At every second step a 2.7 N toy robot stands on this sole alone, though its weight acts at the robot's middle plane. Positions are (out from that plane to the left, behind the ankle axis, up from the floor).

The leg's barrel fills 22.6 to 37.4 out at the ankle, 24 up; its pin sticks out 3.0 mm thick inboard and 4.2 outboard. A levelling link ends at 27 out, 11 behind, 24 up, with a 3.6 mm pin pointing outward. A coil spring, 5.5 mm outside and 4.5 inside, pushes down with 6.5 N at (23.85, −8.5, 4.4). The foot's cover, 15 to 56 out and from 42 ahead to 38 behind, rests 4.4 up; its 4.4 mm screw bosses end 5.2 up at (33, −29) and (34, 26.5).

The right sole sweeps past by ±21.8 mm. It has a wing to 13.5 on this side, 12 ahead to 9.5 behind, and elsewhere stays beyond 12.5 on its own side. A child may lean with 50 N. 100,000 a year.

The weight lies 15 mm inboard of the foot, so the sole must reach under the body. Two wings, at toe and heel, extend 11 mm past the middle plane. They leave 22.5 mm to the other sole's wing in each direction, just over its 21.8 mm sweep, and pass its inner edge by 1.5 mm.

Under 50 N the heel wing, the longer one, sees about 31 MPa at its root, 22 mm out, if both share the load evenly, and 41 if it takes two thirds, which is about where ABS yields. They are therefore a full 4.4 mm thick there and thin to 2.6 at the tips. Ribs carry them on across the sole, whose floor is otherwise 2.2 mm. The wings are spared the full 50 N only because the other sole comes down: as leg and wings bend under the robot's own 2.7 N, its outer edge sinks by 1.1 of its 5 mm of lift, so at about 12 N it touches the floor and shares the rest.

Three lugs, 3.4 mm thick and flared at the root, take the pins with 0.2 mm of play. The spring tips the toe down, which pulls the ankle pin up in its holes and the levelling pin down. The holes are shifted by 0.09 mm to match, and the sole sits level. A peg centres the spring. The screw heads sink into wells from below. It is moulded, with a slide for the lugs' holes.

The part in build123d (millimetres):

```python
"""Left sole."""

import math
from bisect import bisect
from functools import cache
from itertools import accumulate
from build123d import *

DRAFT = 1
BOSS_DRAFT = 0.6
PLAY = 0.2
CLEAR = 2.3
BOSS, WELL, TUBE, SEAT, SKIRT = 4.4, 4.4, 6.6, 1.5, 1.2  # screw boss; head's well, its outside, floor and locating skirt
ANKLE_Z = 24
LEVEL_Y = 11
SEATED = 0.09
PIN_D = 3.6
EYE_D = 7.2
ANKLE_PIN_D, BARREL_X = (3, 3.6, 4.2), (22.6, 37.4)  # the ankle pin's steps: in the inner lug, in the link's barrel, in the outer lug
LEVEL_X = 27
LINK = 2.5
SPUR_Y = -8.5
SPRING_PEG = 2.2
ANKLE_SPRING_D = 5.5
ANKLE_SPRING_WIRE = 0.5
SPUR_X = BARREL_X[0] + LINK / 2
LEG_X = 30
FOOT_ROWS = [(-3, 14.8, 57, -42.2, 38.2, -18), (4, 15.1, 56, -41.8, 37.8, -18), (9, 15.5, 51, -39.5, 35, -16), (14.5, 16, 46.5, -35, 29.5, -12),
             (19.5, 17, 43.5, -30, 21.5, -9), (23, 19.5, 40.7, -26, 8, -11), (25, 24, 36, -22, -4, -14),
             (25.6, 28, 32, -18.5, -12, -15)]  # z, inner, outer, toe, heel, widest line
FOOT_FULLNESS = (3.6, 3)  # of its outline at the toe and at the heel
SOLE = 4.4
FOOT_SCREWS = [(33, -29), (34, 26.5)]
SOLE_POCKET = [(2.2, 17.9, 52.6, -38.6, 34.8, -18), (5, 17.8, 52.7, -38.7, 34.9, -18)]
TOE_WING, HEEL_WING = (-40.5, -34.5), (32, 37.6)
LEFT_WINGS = [(-11, *TOE_WING), (-11, *HEEL_WING)]
WING_TIP, WING_ROOT_X = 2.6, 10  # they thin toward the tip
LUG, LUG_FLARE = 3.4, 1  # the sole's three lugs, and how much wider each side is at the root
ADD, CUT, KEEP, TOOL = Mode.ADD, Mode.SUBTRACT, Mode.INTERSECT, Mode.PRIVATE
X, Y, Z = Plane.YZ, Plane.XZ, Plane.XY  # sketch planes, named by their axis; points on them are (y, z), (x, z) and (x, y)


def at(plane, place):
    """The sketch plane at that coordinate of its axis."""
    return plane.offset(-place if plane is Y else place)


def both(points):
    """A symmetric outline from its half."""
    return [*points, *((-u, *rest) for u, *rest in reversed(points) if u)]


def shape(points, r=0, grow=0):
    """A polygon through (u, v) or (u, v, corner radius), with its sides moved out by grow."""
    flat = [Vector(p[0], p[1]) for p in points]
    turn = math.copysign(1, sum(a.cross(b).Z for a, b in zip(flat, flat[1:] + flat[:1])))
    corners = []
    for k, point in enumerate(points):
        a, b = (flat[k] - flat[k - 1]).normalized(), (flat[(k + 1) % len(flat)] - flat[k]).normalized()
        radius = point[2] if len(point) > 2 else r
        radius = radius and max(radius + grow * math.copysign(1, turn * a.cross(b).Z), 0.4)
        corners.append((flat[k] + (a + b).cross(Vector(0, 0, turn)) * grow / (1 + a.dot(b)), radius))
    with BuildSketch(mode=TOOL) as sketch:
        Polygon(*[(c.X, c.Y) for c, _ in corners][:: int(turn)], align=None)
        for corner, radius in corners:
            if radius:
                fillet(sketch.vertices().sort_by_distance(corner)[0], radius)
    return sketch.sketch


def rect(u0, u1, v0, v1, r=0, grow=0):
    return shape([(u0, v0), (u1, v0), (u1, v1), (u0, v1)], r, grow)


def pad(sketch, plane, start, end, mode=ADD, taper=DRAFT, edge=0):
    """Extrudes the sketch along the plane's axis; it narrows from start to end by the draft, and its far edge may be rounded."""
    frame = Plane(at(plane, start).origin, plane.x_dir, Vector(*map(abs, plane.z_dir)) * math.copysign(1, end - start))
    solids = []
    for face in (frame.location.inverse() * (at(plane, start) * sketch)).faces():
        with BuildPart(mode=TOOL) as feature:
            extrude(face, abs(end - start), dir=(0, 0, 1))
            if taper:
                draft(feature.faces().filter_by(Plane.XY, reverse=True), Plane.XY, taper)
            if edge:
                fillet(feature.edges().group_by(Axis.Z)[-1], edge)
        solids.append(frame.location * feature.part)
    return place(solids, mode)


def pin(places, d, plane, start, end, mode=ADD, taper=0, lead=0):
    """Round bosses, pegs or holes, of diameter d at start. lead: a chamfer at a peg's tip or a hole's mouth."""
    length, way = abs(end - start), Vector(*map(abs, plane.z_dir)) * math.copysign(1, end - start)
    r, tip = d / 2, d / 2 - length * math.tan(math.radians(taper))
    mouth = [(r + lead, 0), (r, lead)] if lead and mode is CUT else [(r, 0)]
    nose = [(tip, length - lead), (tip - lead, length)] if lead and mode is not CUT else [(tip, length)]
    one = revolve(Y * shape([(0, 0), *mouth, *nose, (0, length)]), Axis.Z, mode=TOOL)
    return place([Plane(at(plane, start).from_local_coords(p), z_dir=way).location * one for p in places], mode)


def place(solids, mode):
    """Applies a feature to the piece that is being built, or hands it back as a tool."""
    solids = [s for part in (solids if isinstance(solids, list) else [solids]) for s in part.solids()]
    if mode is not TOOL:
        add(solids, mode=mode)
    return Part(solids)


def wells(places, plane, floor, mouth, mode=CUT):
    return pin(places, WELL, plane, floor, mouth, mode, taper=-BOSS_DRAFT)


def screw_seats(places, plane, joint, way):
    """The hole through a well's floor, and the skirt that centres the other half's boss. The head lies on the side way of the joint."""
    pin(places, CLEAR, plane, joint, joint + way * SEAT, CUT)
    pin(places, BOSS + 0.15, plane, joint - way * SKIRT, joint, CUT, lead=0.2)


UPRIGHT = Plane(origin=(0, 0, 0), x_dir=(0, 0, 1), z_dir=(0, 1, 0))  # rows: z, x from, x to, front, back


def station(s, u0, u1, v0, v1, n0, n1, mid, slope, side):
    """The outline at station s: u0 to u1 wide at mid, v0 to v1 deep, n0 and n1 full (2 an ellipse, 6 nearly square). It leans in from mid by slope."""
    u, half, edges = (u0 + u1) / 2, (u1 - u0) / 2, []
    for deep, power in ((v1 - mid, n1), (v0 - mid, n0)):
        lean = min(slope * abs(deep), 0.6 * half)
        turns = [k * math.pi / 200 for k in range(201)]
        rise = [math.sin(t) ** (2 / power) if 0 < k < 200 else 0 for k, t in enumerate(turns)]
        fine = [(u + (half - lean * r) * math.copysign(abs(math.cos(t)) ** (2 / power), math.cos(t)), mid + deep * r) for t, r in zip(turns, rise)]
        run = [0, *accumulate(map(math.dist, fine, fine[1:]))]
        points = [Vector(s, *between(fine, run, run[-1] * k / 16)) for k in range(17)]
        ways = [Vector(0, -lean, way * deep).normalized() * (run[-1] / 16) for way in (1, -1)]
        edges.append(Edge.make_spline(points, ways, parameters=list(range(17)), scale=False))
    return Wire([edges[side < 0], Edge.make_line((s, u0, mid), (s, u1, mid))] if side else edges)


def between(rows, run, s):
    k = min(bisect(run, s), len(run) - 1)
    t = (s - run[k - 1]) / (run[k] - run[k - 1])
    return [a + (b - a) * t for a, b in zip(rows[k - 1], rows[k])]


def stride(a, b):
    return math.hypot(b[0] - a[0], max(abs(q - p) for p, q in zip(a[1:5], b[1:5])))


def flowing(rows):
    """Close rows on curves that pass through the given ones and never overshoot them."""
    steps = list(map(stride, rows, rows[1:]))
    rates = [[(q - p) / h for p, q in zip(a, b)] for a, b, h in zip(rows, rows[1:], steps)]
    slopes = [rates[0], *([2 * p * q / (p + q) if p * q > 0 else 0 for p, q in zip(a, b)] for a, b in zip(rates, rates[1:])), rates[-1]]
    out = []
    for k, h in enumerate(steps):
        for t in (i / math.ceil(5 * h) for i in range(math.ceil(5 * h))):
            out.append([(1 + 2 * t) * (1 - t) ** 2 * a + t * (1 - t) ** 2 * h * p + t * t * (3 - 2 * t) * b + t * t * (t - 1) * h * q
                        for a, b, p, q in zip(rows[k], rows[k + 1], slopes[k], slopes[k + 1])])
    return [*out, list(rows[-1])]


def sunk(rows, wall):
    """The rows of the surface that lies wall inside the given one (outside, if negative)."""
    way, out = math.copysign(1, wall), []
    for row in rows:
        near = [(r, math.sqrt(wall**2 - (r[0] - row[0]) ** 2)) for r in rows if abs(r[0] - row[0]) < abs(wall)]
        sizes = [sign * way * max(sign * way * r[i] + reach for r, reach in near) for i, sign in ((1, 1), (2, -1), (3, 1), (4, -1))]
        if rows[0][0] + wall <= row[0] <= rows[-1][0] - wall and min(sizes[1] - sizes[0], 2 * (row[7] - sizes[2]), 2 * (sizes[3] - row[7])) > 1.6:
            out.append([row[0], *sizes, *row[5:]])
    return out


@cache
def body(rows, wall=0, side=0, plane=UPRIGHT, taper=1.5, step=2):
    """A smooth solid through rows (station, from, to, front, back, fullness in front, fullness behind, widest line), or the room that lies wall inside it.
    side: -1 or 1 gives only what lies before or behind the widest line; a room reaches past it, so that a half shell is the one less the other."""
    fine = sunk(flowing(rows), wall) if wall else flowing(rows)
    run = [0, *accumulate(map(stride, fine, fine[1:]))]
    count = max(round(run[-1] / step), 14)
    even = [between(fine, run, run[-1] * k / count) for k in range(count + 1)]
    wires = []
    for k, row in enumerate(even):
        a, b = even[max(k - 1, 0)], even[min(k + 1, count)]
        steep = min(math.hypot(1, max(abs(b[1] - a[1]), abs(b[2] - a[2])) / (b[0] - a[0])), 4)
        wires.append(plane * station(*row[:7], row[7] - 0.3 * side * (wall > 0), math.tan(math.radians(taper)) * steep, side))
    return Solid.make_loft(wires)


def spread(rows, mid=0, n=(3, 3)):
    """Full rows from (station, from, to, front, back), with the widest line after them where it differs from mid."""
    return tuple((*row[:5], *n, row[5] if len(row) > 5 else mid) for row in rows)


FOOT = spread(FOOT_ROWS, n=FOOT_FULLNESS)
FOOT_JOINT_Z = SOLE + 0.8
LUGS = [(BARREL_X[0] - PLAY - LUG, 0, ANKLE_PIN_D[0], -1), (BARREL_X[1] + PLAY, 0, ANKLE_PIN_D[2], -1), (LEVEL_X + PLAY, LEVEL_Y, PIN_D, 1)]
wings = LEFT_WINGS

floor, half, tip = SOLE_POCKET[0][0], EYE_D / 2 + 0.2, min(x for x, *_ in wings)
root = half + LUG_FLARE + 0.8
with BuildPart() as room:
    add(body(spread(SOLE_POCKET, n=FOOT_FULLNESS), taper=0))
    for _, y0, y1 in wings:  # ribs
        pad(rect(0, 70, y0, y1), Z, floor, SOLE + 1, CUT, 0)
    for x, y0, y1 in ((70, -root, root), (LEVEL_X + 2 * LUG, 0, LEVEL_Y + root), (SPUR_X + 4, SPUR_Y - 4, 0)):  # pads under the lugs and the spring
        pad(rect(0, x, y0, y1, 1), Z, floor, SOLE + 1, CUT, 0)
with BuildPart() as plate:
    add(body(FOOT, taper=0))
    pad(rect(0, 70, -60, 60), Z, 0, SOLE, KEEP, 0)
    for x, y0, y1 in wings:
        pad(shape([(x, y0, 1.5), (LEG_X + 5, y0, 1), (LEG_X + 5, y1, 1), (x, y1, 1.5)]), Z, 0, SOLE, taper=2)
    pad(shape([(tip, WING_TIP), (WING_ROOT_X, SOLE), (WING_ROOT_X, SOLE + 1), (tip, SOLE + 1)]), Y, -60, 60, CUT, 0)
    add(room.part, mode=CUT)
    for x, y, d, way in LUGS:
        side = Pos(y, 0) * shape(both([(half + LUG_FLARE, SOLE, 0), (half, ANKLE_Z + half, half - 0.3)]))
        add(pad(rect(x, x + LUG, y - 6, y + 6), Z, ANKLE_Z + half, SOLE, TOOL, -BOSS_DRAFT) & pad(side, X, 0, 70, TOOL, 0))
        pin([(y, ANKLE_Z + way * SEATED)], d + PLAY, X, x + LUG + 0.1, x - PLAY, CUT, lead=0.3)
    pin([(SPUR_X, SPUR_Y)], ANKLE_SPRING_D - 2 * ANKLE_SPRING_WIRE - PLAY, Z, SOLE, SOLE + SPRING_PEG, taper=DRAFT, lead=0.5)
    pin(FOOT_SCREWS, TUBE + 0.3, Z, floor, FOOT_JOINT_Z + SKIRT, taper=DRAFT)
    wells(FOOT_SCREWS, Z, FOOT_JOINT_Z - SEAT, -1)
    screw_seats(FOOT_SCREWS, Z, FOOT_JOINT_Z, -1)

result = plate.part
```
